This is the frame-side leaf of a security door hinge; 300,000 are needed a year. Distances are from the pin's axis, mid-height and the mounting plane, which lies 4.25 mm from the axis.

- Pocket: 3 mm deep, ±44.5 mm high, from 8.5 to 44.5 mm off the axis, outer corners of 10 mm radius.
- Pin: 7.7 mm, with a band of 8.06 mm to be gripped in either end of the barrel. Barrel at most 16 mm across.
- The door leaf's knuckles fill 9.75 to 29.25 mm above and below mid-height.
- A locking stud enters at mid-height, 31.5 mm out. It is 10.9 mm across at this leaf's face and sweeps out to 37.6 mm. Keep 2 mm clear in daily use; allow at most 5 mm of slide.
- Four 4.5 mm wood screws, 90 degree heads 9 mm across, not proud.
- Loads: 800 N along the pin, 250 N sideways, and 6 kN from the stud toward the barrel, which may bend the leaf.
- Outdoor use.

The pocket sets the thickness at 3 mm, so strength has to come from the steel: S355 strip, pierced and curled in a progressive die, coined, tumbled and zinc plated.

Three knuckles, 15, 19 and 15 mm long, leave 0.25 mm at each face of the door leaf's knuckles. They curl to an 8 mm bore and a 14 mm barrel, so the pin's shank slips through and its band is 0.06 mm tight. A 25 degree crank at each root lets the barrel sit 4.25 mm from the mounting plane; an uncranked curl would put it at 7 mm.

The stud's hole is 18.5 mm. That leaves about 3.1 mm clear on the outer side of the sweep and 3.8 mm of slide. The strip outside it is only 3.75 mm wide, but the 6 kN acts on the other side, where 13.4 mm of steel remains.

Countersinks 9.8 mm across put the screw heads 0.4 mm under the face. Their star-shaped holes give the coined metal room to flow.

The model, in FreeCAD:

```python
"""Hole leaf, lying on its back on the mounting plane, z = 0.

Its height runs along X from mid-height, and the pin's axis lies at y = 0, z = AXIS_Z.
"""

from math import cos, isclose, radians, sin, tan

import FreeCAD as App
import Part
from FreeCAD import Vector

WIDTH = 89
HEIGHT = 89
THICK = 3
CORNER_R = 10  # fits a pocket routed with a 20 mm bit
EDGE_Y = 8.8  # inner edge, from the pin's axis
NOTCH_R = 1
ROLL_R = 0.6  # die roll round the rim of the face; it runs on into both mouths of the barrel
EDGE_R = 0.3  # round the knuckles' ends and the back
SHUT_GAP = 2.5  # between the parallel leaves
BARREL_D = 14
MIDDLE_KNUCKLE = 19
END_KNUCKLE = 15
CRANK_ANGLE = 25  # offset bend at each knuckle's root
CRANK_R = 1.5 * THICK
CURL_ANGLE = 296  # leaves an open seam at the root
SEATS = [(side * x, y) for x, y in ((34, 23), (18, 35)) for side in (1, -1)]
SINK_D = 9.8
SINK_ANGLE = 90
SINK_DEPTH = 2.5
STAR_D = 8.8
STAR_SLOT = 1.4
STAR_TURN = 90  # one slot lies across the pin's axis
TEETH = 6
TOOTH_R = 1.4
STUD_Y = 31.5
LOCK_HOLE_D = 18.5
AXIS_Z = THICK + SHUT_GAP / 2
BARREL_R = BARREL_D / 2
INNER_X = MIDDLE_KNUCKLE / 2
OUTER_X = HEIGHT / 2 - END_KNUCKLE
SLOPE = radians(CRANK_ANGLE)
RAMP_L = ((BARREL_R + CRANK_R) * cos(SLOPE) - AXIS_Z - CRANK_R) / sin(SLOPE)
CRANK_Y = (BARREL_R + CRANK_R) * sin(SLOPE) + RAMP_L * cos(SLOPE)


def crank(radius, angle):
    """A point on the offset bend, by the angle turned from the flat."""
    a = radians(90 + angle)
    return Vector(-HEIGHT / 2, CRANK_Y + radius * cos(a), -CRANK_R + radius * sin(a))


def barrel(radius, angle):
    """A point on the curl, by the angle turned from its root."""
    a = radians(CRANK_ANGLE - 90 - angle)
    return Vector(-HEIGHT / 2, radius * cos(a), AXIS_Z + radius * sin(a))


def line(start, end):
    return Part.LineSegment(start, end).toShape()


def arc(start, middle, end):
    return Part.Arc(start, middle, end).toShape()


def upright_edges(shape, y):
    """The edges along Z on the outer side, at y."""
    return [
        edge
        for edge in shape.Edges
        if edge.BoundBox.ZLength > THICK / 2 and edge.BoundBox.YMin > y - 0.01
    ]


def star():
    pitch = 360 / TEETH
    half = radians(pitch / 2)
    slot_r = STAR_SLOT / 2
    slot_end = STAR_D / 2 - slot_r
    tooth_x = (slot_r + TOOTH_R) / sin(half)  # centre of the tooth's round tip
    tooth_end = tooth_x * cos(half)
    tip = tooth_x - TOOTH_R
    axis = Vector(0, 0, 1)

    # One slot's end and the tooth beside it
    start = Vector(tooth_end, -slot_r, 0)
    right = Vector(slot_end, -slot_r, 0)
    left = Vector(slot_end, slot_r, 0)
    tooth = Vector(tooth_end, slot_r, 0)
    sector = [
        line(start, right),
        arc(right, Vector(STAR_D / 2, 0, 0), left),
        line(left, tooth),
        arc(
            tooth,
            Vector(tip * cos(half), tip * sin(half), 0),
            App.Rotation(axis, pitch).multVec(start),
        ),
    ]
    edges = [
        edge.rotated(Vector(0, 0, 0), axis, STAR_TURN + i * pitch)
        for i in range(TEETH)
        for edge in sector
    ]
    return Part.Face(Part.Wire(edges)).extrude(Vector(0, 0, THICK))


def countersinks():
    bottom_r = SINK_D / 2 - SINK_DEPTH * tan(radians(SINK_ANGLE / 2))
    return [
        Part.makeCone(SINK_D / 2, bottom_r, SINK_DEPTH, Vector(x, y, THICK), Vector(0, 0, -1))
        for x, y in SEATS
    ]


# Flat, crank, ramp and curl
face_edge = Vector(-HEIGHT / 2, WIDTH / 2, THICK)
back_edge = Vector(-HEIGHT / 2, WIDTH / 2, 0)
face_bend = [crank(CRANK_R + THICK, a) for a in (0, CRANK_ANGLE / 2, CRANK_ANGLE)]
back_bend = [crank(CRANK_R, a) for a in (CRANK_ANGLE, CRANK_ANGLE / 2, 0)]
bore = [barrel(BARREL_R - THICK, a) for a in (0, CURL_ANGLE / 2, CURL_ANGLE)]
curl = [barrel(BARREL_R, a) for a in (CURL_ANGLE, CURL_ANGLE / 2, 0)]
profile = Part.Wire(
    [
        line(face_edge, face_bend[0]),
        arc(*face_bend),
        line(face_bend[-1], bore[0]),
        arc(*bore),
        line(bore[-1], curl[0]),
        arc(*curl),
        line(curl[-1], back_bend[0]),
        arc(*back_bend),
        line(back_bend[-1], back_edge),
        line(back_edge, face_edge),
    ]
)
leaf = Part.Face(profile).extrude(Vector(HEIGHT, 0, 0))
leaf = leaf.makeFillet(CORNER_R, upright_edges(leaf, WIDTH / 2))

# Gaps for the other leaf's knuckles
notches = []
for x in (-OUTER_X, INNER_X):
    notch = Part.makeBox(
        OUTER_X - INNER_X, 2 * EDGE_Y, 2 * BARREL_D, Vector(x, -EDGE_Y, -BARREL_D)
    )
    notches.append(notch.makeFillet(NOTCH_R, upright_edges(notch, EDGE_Y)))
leaf = leaf.cut(notches).removeSplitter()

# The outer edge of the face; a fillet on it runs on round the corners.
rim = max(
    leaf.Edges, key=lambda edge: (round(edge.CenterOfMass.y, 4), round(edge.CenterOfMass.z, 4))
)
leaf = leaf.makeFillet(ROLL_R, [rim])

# The outer edge of each knuckle's ends; a fillet on it runs on along the back.
knuckle_edges = [
    edge
    for edge in leaf.Edges
    if isinstance(edge.Curve, Part.Circle) and isclose(edge.Curve.Radius, BARREL_R, rel_tol=1e-6)
]
leaf = leaf.makeFillet(EDGE_R, knuckle_edges)

# Screw seats
hole = star()
leaf = leaf.cut([hole.translated(Vector(x, y, 0)) for x, y in SEATS])
leaf = leaf.cut(countersinks())

# Lock hole
leaf = leaf.cut(Part.makeCylinder(LOCK_HOLE_D / 2, THICK, Vector(0, STUD_Y, 0)))

result = leaf.removeSplitter()
Part.show(result)
```
